- Two of these, joined, make the funnel under an elevator's head. Buckets tip granules, snacks or flakes into it, and it leads them to a round spout.
- Datum: the spout's axis and its top edge.
- Spout: 210 outside, wall 1.2
- Above: a flat frame, its underside 183 mm up. Its opening is 426 along the conveyor and 496 across, with 35 mm corners, and should overhang the funnel's inside by 2 mm all round.
- Flow: 83 litres a minute at up to 0.8 kg/l
- If the outlet blocks, the whole funnel fills, with about 16 kg.
- The funnel is taken down and washed by hand, so its inside must be smooth and without pockets.
- 400 halves a year

A rectangle has to become a circle within 183 mm of height. A pressed shape would need a tool that 400 halves a year don't justify, so I fold it from 1.2 mm stainless 304.

Each corner is fanned into five light bends on the press brake. At the top they run round a 35 mm corner and don't meet in a point, which leaves room for the brake's die. At the bottom they form a polygon with flats 103 mm from the axis, so the sheet's lower edge stands on the spout's wall.

The top is 430 x 500 inside, 2 mm behind the frame's edge on every side. The flat walls slope at 58 and 51 degrees. The flattest facet, in the corners, has 41, and sticky products should be tried on it.

The seams lie in the middle of two opposite flat walls, away from the bends, where they are easy to weld and smooth. Half a turn brings one half into the other's place, so a single blank serves both.

The model, in CadQuery:

```python
"""Funnel half. Square to round, its corners fanned on the brake."""

from itertools import pairwise
from math import cos, degrees, radians, sin
import cadquery as cq

SIDE_T = 2
SHEET_T = 1.2
ARM_BOTTOM = 3520
FUNNEL_HALF = (215, 250)
FUNNEL_CORNER, FUNNEL_FACETS = 35, 20  # the fanned bends stop short of a point, so that the die fits between them
SPOUT_D = 210
SPOUT_TOP = 3335
FUNNEL_THROAT, FUNNEL_LIFT = SPOUT_D / 2 - 2, 1  # inside, so that the lower edge's outer corner stands on the spout's wall
WELD_GAP = 0.05


def polar(radius, angle):
    return cq.Vector(radius * cos(radians(angle)), radius * sin(radians(angle)), 0)


def funnel_ribs():
    """The bend lines of half the funnel, inside, from seam to seam: (top, bottom) about the middle of the spout's top."""
    height, step = ARM_BOTTOM - SIDE_T - SPOUT_TOP - WELD_GAP, 360 / FUNNEL_FACETS
    stretch, (long, wide) = 1 / cos(radians(step / 2)), FUNNEL_HALF
    angles = [step * (k + 0.5) for k in range(FUNNEL_FACETS // 2)]
    bends = [(cq.Vector((long - FUNNEL_CORNER) * (1 if a < 90 else -1), wide - FUNNEL_CORNER, height) + polar(FUNNEL_CORNER * stretch, a), polar(FUNNEL_THROAT * stretch, a)) for a in angles]
    ribs = [(cq.Vector(long, 0, height), cq.Vector(FUNNEL_THROAT, 0, 0)), *bends, (cq.Vector(-long, 0, height), cq.Vector(-FUNNEL_THROAT, 0, 0))]
    return [(top, bottom + cq.Vector(0, 0, FUNNEL_LIFT)) for top, bottom in ribs]


def polygon_face(points):
    return cq.Face.makeFromWires(cq.Wire.makePolygon(points, close=True))


ribs = funnel_ribs()
normals = [(b[1] - a[1]).cross(a[0] - a[1]).normalized() for a, b in pairwise(ribs)]
edges = [ribs[0]]
solids = []
for rib, (before, after) in zip(ribs[1:], pairwise(normals)):
    axis = [point - (before + after) * (SHEET_T / (1 + before.dot(after))) for point in rib]
    edges += [[point + out * SHEET_T for point in axis] for out in (before, after)]
    section = polygon_face([*edges[-2], *(point + before * SHEET_T for point in edges[-2][::-1])])
    solids.append(cq.Solid.revolve(section, degrees(before.getAngle(after)), axis[0], axis[0] + before.cross(after)))
edges.append(ribs[-1])
for start, end, out in zip(edges[0::2], edges[1::2], normals):
    solids.append(cq.Solid.extrudeLinear(polygon_face([*start, *end[::-1]]), out * SHEET_T))

result = cq.Workplane("XY").newObject(solids).combine()
```
